This is the body of a robot's shoulder or elbow joint. It holds motor and gear on one axis and carries an arm tube's collar at right angles to it. Datum: where the axes cross; z points to the cap, x to the collar.

- Gear, 110 mm across, enters from −z. Its adapter plate seats at z −20 in an 85 mm bore, with twelve M4 screws on a 102 mm circle.
- Stator, 85 mm across, is bonded at z −11 to 15; its coils reach 4 mm further.
- Brake plate: face at z 23, 81 mm spigot, M3 screws at x, y ±34.
- Cap: rim tilted 15°, z 45 on the axis, highest toward x; lugs fit a 116 mm bore.
- Collar: face at x 70, 92 mm spigot 5 mm long, 1.5 mm O-ring at its root; on a 104 mm circle, eight M5, 15° either side of the quarters, and a 3 mm dowel at y −52.
- A seal ring, 113.4 mm across, slides on a ledge at z −56.9.
- The next link's lip and band turn at z −61, with a running gap of 0.8 mm to this part's end.
- Wires pass from collar to cap.
- Peak torque 190 N m; IP54; motor heat leaves here.
- 1,000 a year.

Two crossing barrels with a motor sleeve inside suit a casting: the way for the wires widens behind the port's ring, where a straight cutter can't reach but a sand core can. At 1,000 a year a gravity die in A356 is right, with the seats milled afterwards.

The barrel is 124 mm across. Its wall is 4 mm round the sleeve, 5.5 to 6.5 mm round the gear and 4 to 5 mm at the seal ring. A 9 mm bulkhead carries the gear. Its M4 threads run right through, and twelve screws at 4.5 kN hold 12 × 4.5 × 0.15 × 51 = 413 N m by friction, against 190.

The sleeve continues from the bulkhead, so the stator's heat has a short metal path out. Its bore is 85 mm up to z 15 and 81 mm beyond. The step stops the stator, and the narrower bore centres the brake plate. Four ribs on the sleeve take that plate's screws, and the gear's threads lie between them. Between sleeve and outer wall 12.5 mm stays free for wires.

The port's mouth has a 2.1 mm chamfer, which makes the O-ring's groove.

The part in FreeCAD (millimetres):

```python
"""Arm joint housing."""

import math
import FreeCAD as App
import Part
from FreeCAD import Vector

PITCH = {3: 0.5, 4: 0.7, 5: 0.8}
LEAD = 0.5  # lead-in chamfer
RIM_SLANT = 15
RUN_GAP = 0.8  # between a housing and the next link's lip and band
DOWEL_D = 3
DOWEL_SUNK = 5
SLIDE_THICK = 2
GASKET_FITTED = 2.1

# z runs along the axis toward the cap, x toward the side port, from where the two axes cross.
r = 62  # barrel
out = 61  # to the output end
port = 70  # to the side port's face
port_r = 60
wall = 4
rim = 45  # the slanted rim, on the axis
relief_r = 57  # the arched relief on each flank
relief_top = -26
relief_depth = 1
top = 81  # of the cap
pillar = 34  # half the square of the cap screws
screw = 4  # thread of gear and coupling
gear_count = 12
throat_r = 43
throat = 15.5
gear_r = 55
gear_circle = 51
race_h = 21
spline_h = 12
flex_h = 3
plate = 4
bulkhead = 9
stator_r = 42.5
stack = 26
coil = 4
sleeve_r = 45.5
boss_r = 4.5

end = RUN_GAP - out
race = -out + spline_h
flex = race + 1 + race_h
adapter = flex + flex_h
floor = adapter + plate
well = floor + bulkhead
stack_start = floor + plate + 1 + coil
stack_end = stack_start + stack
sleeve = stack_end + coil + 4
room_r = gear_r + 0.5
rebate_r = room_r + 1.5
slide = GASKET_FITTED - out
rebate = slide + SLIDE_THICK
neck_r = stator_r - 2

COLLAR_SPIGOT_R = 46
COLLAR_SPIGOT = 5
COLLAR_GROOVE = 2.1
COLLAR_CIRCLE = 52
SCALLOP_ANGLE = 15

ORIGIN = Vector(0, 0, 0)
X = Vector(1, 0, 0)
Y = Vector(0, 1, 0)
Z = Vector(0, 0, 1)


def circle_of(radius, count, z, start=0, down=False):
    """Places on a bolt circle, facing +z or -z."""
    return [App.Placement(ORIGIN, App.Rotation(Z, start + 360 * k / count))
            * App.Placement(Vector(radius, 0, z), App.Rotation(X, 180 if down else 0))
            for k in range(count)]


def pillar_places(z):
    return [App.Placement(Vector(x * pillar, y * pillar, z), App.Rotation())
            for x, y in ((1, 1), (-1, 1), (-1, -1), (1, -1))]


def revolved(profile):
    """The profile revolved about z. A square corner (r, z, c) has a chamfer c, or a radius -c."""
    points = [Vector(p[0], 0, p[1]) for p in profile]
    corners = []
    for i, p in enumerate(points):
        if len(profile[i]) < 3:
            corners.append([p])
            continue
        size = profile[i][2]
        a = p + (points[i - 1] - p).normalize() * abs(size)
        b = p + (points[(i + 1) % len(points)] - p).normalize() * abs(size)
        if size > 0:
            corners.append([a, b])
        else:
            centre = a + b - p
            corners.append([a, centre + (p - centre) * 0.5 ** 0.5, b])
    edges = []
    for i, corner in enumerate(corners):
        if len(corner) == 2:
            edges.append(Part.LineSegment(*corner).toShape())
        elif len(corner) == 3:
            edges.append(Part.Arc(*corner).toShape())
        edges.append(Part.LineSegment(corner[-1], corners[(i + 1) % len(corners)][0]).toShape())
    return Part.Face(Part.Wire(edges)).revolve(ORIGIN, Z, 360)


def holes(kind, d, depth, places):
    """A tapped or reamed hole is drilled deeper than it is finished, and ends in the drill's point.

    Each place's z points out of the metal.
    """
    if kind == "tap":
        core, more = d - PITCH[d], 2 * PITCH[d]
    else:  # ream
        core, more = d - 0.2, 1
    tool = revolved([(0, 0), (d / 2, 0), (d / 2, -depth), (core / 2, -depth),
                     (core / 2, -depth - more), (0, -depth - more - 0.3 * core)])
    return [tool.transformed(at.toMatrix()) for at in places]


# The coupling on the housing's side port: z points out of the port.
port_frame = App.Placement(Vector(port, 0, 0), App.Rotation(Vector(1, 0, 1), 180))


def housing_skin():
    """The T, solid."""
    barrel = Part.makeCylinder(r, 4 * r, Vector(0, 0, -2 * r)).rotated(ORIGIN, Z, 180)  # seam away from the port
    skin = barrel.fuse(Part.makeCylinder(port_r, 2 * port, ORIGIN, X)).removeSplitter()
    skin = skin.makeFillet(3, [e for e in skin.Edges if type(e.Curve) not in (Part.Line, Part.Circle)])
    skin = skin.common(Part.makeBox(2 * r + port, 4 * r, 4 * r, Vector(-2 * r, -2 * r, end)))
    rim_plane = App.Placement(Vector(0, 0, rim), App.Rotation(Y, -RIM_SLANT))
    below = Part.makeBox(400, 400, 200, Vector(-200, -200, -200))
    skin = skin.common(below.transformed(rim_plane.toMatrix()))

    # arched relief on both flanks
    slope = math.tan(math.radians(3))
    shell = Part.makeCylinder(r + 1, 1 - end, Vector(0, 0, end - 1)).cut(
        Part.makeCylinder(r - relief_depth, 1 - end, Vector(0, 0, end - 1)))
    around_port = Part.makeCylinder(port_r + 2, port, ORIGIN, X)
    for way in (1, -1):
        arch = Part.makeCone(relief_r - r * slope, relief_r + 2 * slope, r + 2,
                             Vector(0, 0, relief_top - relief_r), Vector(0, way, 0))
        skin = skin.cut(arch.common(shell).cut(around_port))
    return skin.removeSplitter()


def motor_sleeve():
    """The sleeve, with ribs that take the brake plate's screws, on the well's floor."""
    fillet_r = 3
    tip = pillar * 2 ** 0.5
    side = boss_r + fillet_r
    along = math.sqrt((sleeve_r + fillet_r) ** 2 - side ** 2)
    touch = sleeve_r / (sleeve_r + fillet_r)
    # middle of the fillet between sleeve and rib
    toward = (Vector(-along, side, 0).normalize() + Vector(0, 1, 0)).normalize()
    mid = Vector(along, -side, 0) + toward * fillet_r

    edges = []
    for k in range(4):
        turn = App.Rotation(Z, 45 + 90 * k)

        def at(x, y):
            return turn.multVec(Vector(x, y, 0)) + Vector(0, 0, well)

        next_start = App.Rotation(Z, 135 + 90 * k).multVec(
            Vector(along * touch, -side * touch, 0)) + Vector(0, 0, well)
        half = sleeve_r * 0.5 ** 0.5
        edges += [
            Part.Arc(at(along * touch, -side * touch), at(mid.x, mid.y), at(along, -boss_r)).toShape(),
            Part.LineSegment(at(along, -boss_r), at(tip, -boss_r)).toShape(),
            Part.Arc(at(tip, -boss_r), at(tip + boss_r, 0), at(tip, boss_r)).toShape(),
            Part.LineSegment(at(tip, boss_r), at(along, boss_r)).toShape(),
            Part.Arc(at(along, boss_r), at(mid.x, -mid.y), at(along * touch, side * touch)).toShape(),
            Part.Arc(at(along * touch, side * touch), at(half, half), next_start).toShape(),
        ]
    body = Part.Face(Part.Wire(edges)).extrude(Vector(0, 0, sleeve - well))
    body = body.fuse(Part.makeCylinder(r, 1, Vector(0, 0, well - 1))).removeSplitter()
    foot = [e for e in body.Edges
            if abs(e.CenterOfMass.z - well) < 0.01
            and math.hypot(e.Vertexes[0].X, e.Vertexes[0].Y) < r - 1]
    return body.makeFillet(1.5, foot)


def housing_well():
    """The cored room round the motor sleeve, from the side port up to the cap."""
    core_r, back = port_r - wall - 1, r / 2 - port
    room = revolved([(0, back), (core_r, back), (core_r, -throat, -2), (throat_r, -throat, -2),
                     (throat_r, r), (0, r)]).transformed(port_frame.toMatrix())
    room = room.cut(Part.makeCylinder(r - 1, well + r + 1, Vector(0, 0, -r - 1)))
    wall_r = r - wall
    room = room.fuse(revolved([(0, well), (wall_r, well, -2), (wall_r, top), (0, top)])).removeSplitter()
    return room.cut(motor_sleeve())


# The gear's screws lie between the sleeve's ribs.
gear_start = 45 + 180 / gear_count

housing = housing_skin().cut(housing_well())
housing = housing.cut(revolved([
    (0, end), (rebate_r, end), (rebate_r, rebate), (room_r, rebate), (room_r, floor),
    (stator_r, floor, LEAD), (stator_r, stack_end), (neck_r, stack_end), (neck_r, sleeve + 1), (0, sleeve + 1)]))
for tool in (holes("tap", screw, bulkhead + 2, circle_of(gear_circle, gear_count, floor, gear_start, down=True))
             + holes("tap", 3, 7, pillar_places(sleeve))):
    housing = housing.cut(tool)

collar_screw_places = (circle_of(COLLAR_CIRCLE, 4, 0, SCALLOP_ANGLE)
                       + circle_of(COLLAR_CIRCLE, 4, 0, -SCALLOP_ANGLE))
arm_port_holes = (
    holes("tap", 5, 9, [port_frame * p for p in collar_screw_places])
    + holes("ream", DOWEL_D - 0.02, DOWEL_SUNK,
            [port_frame * App.Placement(Vector(0, COLLAR_CIRCLE, 0), App.Rotation())]))

# A bore with a lead-in at its top
mouth = revolved([(0, -COLLAR_SPIGOT - 1), (COLLAR_SPIGOT_R, -COLLAR_SPIGOT - 1),
                  (COLLAR_SPIGOT_R, -COLLAR_GROOVE), (COLLAR_SPIGOT_R + COLLAR_GROOVE, 0), (0, 0)])
part = housing.cut(mouth.transformed(port_frame.toMatrix()))
for tool in arm_port_holes:
    part = part.cut(tool)

result = part.removeSplitter()
Part.show(result)
```
